The lower front cover of a robot is screwed on near its top. Its bottom edge needs a catch that needs no tool.
- Two upright pins, 8 mm across, stand on the frame at 70 mm to each side of the centreline and 205 mm ahead of the robot's axis. They are free from 208 to 240 mm above the floor.
- The cover is 3 mm ABS. Its edge is 232 mm above the floor. At 236 mm above the floor its inside lies about 22 mm ahead of the pins' axes, and it flares outward below at some 40°.
- The cover is pushed straight back onto the pins and pulled straight off, by hand, with 50 N at most.
- Nothing may show outside or hang below the cover's edge.
- It must survive years of service visits.
- 200 a year.

Snap forks suit a straight push, and PA12 bends often without cracking. The wall behind them curves both ways, so printing to its shape is simpler than a mould at this volume.

One strip, 164 mm long, 16 high and 2.4 thick, follows the inside of the cover and is bonded there. Being one piece, it keeps both forks at the pins' spacing. It starts level with the cover's edge.

Each fork has two prongs, 3.5 mm thick and 6 high, between 233 and 239 mm above the floor, just under the pins' tops. They stand 8.4 mm apart. Round barbs narrow the mouth to 6.4 mm, so each prong gives way by 0.8 mm.

Over about 22 mm of free length that strains the nylon by 3 x 3.5 x 0.8 / (2 x 22²) = 0.9 %, low enough for repeated use. At 1700 N/mm² a prong 6 mm high then presses sideways on its pin with 3 x 1700 x 21.4 x 0.8 / 22³ = 8.2 N. The pull peaks a little earlier, at 0.6 mm of give and 6.1 N a prong, where round barb and round pin meet at a slope of 0.27. With a friction of 0.3 that makes 4 x 6.1 x (0.27 + 0.3) / (1 - 0.27 x 0.3) = 15 N. I expect a pull of about 15 N for both forks, well under the 50 N allowed, to be tested.

The part in CadQuery (millimetres):

```python
"""Front foot."""

import math
import cadquery as cq

WALL = 3  # formed ABS
BOND = 0.1  # glue line
LEAN = 1.5  # draft of the halves at their parting
BASE_HALF, BASE_FULL = 240, 2.9
FLARE_Z = 230
FLARE = 45  # the flare dies away by 1/e in FLARE
BODY_HALF, BODY_DEPTH, BODY_FULL = 179, 194, 2.3
DOOR_PIN_D = 8
FORK_Z = (233, 239)
FORK_T = 3.5
FORK_BARB = 0.8
SIDES = (-1, 1)
HEM_PINS = [(-70, -205), (70, -205)]


def body_size(z):
    flare = math.exp((FLARE_Z - z) / FLARE)
    waists, bases = (BODY_HALF, BODY_DEPTH, BODY_FULL), (BASE_HALF, BASE_HALF, BASE_FULL)
    return [waist + (base - waist) * flare for waist, base in zip(waists, bases)]


def on_skin(z, angle):
    """The point at that height and bearing on the front half's surface, carried on past the parting."""
    c, s = math.cos(math.radians(angle)), math.sin(math.radians(angle))
    half, depth, full = body_size(z)
    r = (abs(c / half) ** full + abs(s / depth) ** full) ** (-1 / full)
    return cq.Vector(r * c * (1 + r * s * math.tan(math.radians(LEAN)) / half), r * s, z)


def skin_normal(z, angle):
    along = on_skin(z, angle + 0.05) - on_skin(z, angle - 0.05)
    return along.cross(on_skin(z + 0.1, angle) - on_skin(z - 0.1, angle)).normalized()


def inside_skin(z, angle, inset):
    """The point at height z that lies inset under the skin."""
    start = z
    for _ in range(4):
        start = z + inset * skin_normal(start, angle).z
    point = on_skin(start, angle) - skin_normal(start, angle) * inset
    return cq.Vector(point.x, point.y, z)


def section(z, inset):
    points = [inside_skin(z, 7.5 * k + 90, inset) for k in range(48)]
    edge = cq.Edge.makeSpline(points, periodic=True, parameters=list(range(len(points) + 1)))
    return cq.Wire.assembleEdges([edge])


def skin(z0, z1, inset):
    count = max(round((z1 - z0) / 14), 4)
    sections = [section(z0 + (z1 - z0) * k / count, inset) for k in range(count + 1)]
    return cq.Workplane(obj=cq.Solid.makeLoft(sections))


r, height = DOOR_PIN_D / 2, FORK_Z[1] - FORK_Z[0]
barb_x = r - FORK_BARB + FORK_T / 2
barb_y = math.sqrt((r + FORK_T / 2) ** 2 - barb_x ** 2) + 0.1

pin_y = HEM_PINS[0][1]
tip_y = pin_y + barb_y + 1
prongs = [(x + s * (r + 0.2 + FORK_T / 2), (tip_y - BASE_HALF) / 2) for x, _ in HEM_PINS for s in SIDES]
barbs = [(x + s * barb_x, y + barb_y) for x, y in HEM_PINS for s in SIDES]

forks = (
    cq.Workplane("XY", origin=(0, 0, FORK_Z[0]))
    .pushPoints(prongs)
    .rect(FORK_T, tip_y + BASE_HALF)
    .extrude(height)
    .pushPoints(barbs)
    .circle(FORK_T / 2)
    .extrude(height)
    .intersect(skin(FLARE_Z - 2, 330, WALL + 1))
)

window = (
    cq.Workplane("XZ", origin=(0, 0, FORK_Z[0] + 7))
    .rect(2 * HEM_PINS[1][0] + 24, 16)
    .extrude(300)
    .edges("|Y")
    .fillet(3)
)
pad = (
    skin(FLARE_Z - 2, 330, WALL + BOND)
    .cut(skin(FLARE_Z - 3, 331, WALL + 2.5))
    .intersect(window)
)

result = forks.union(pad)
```
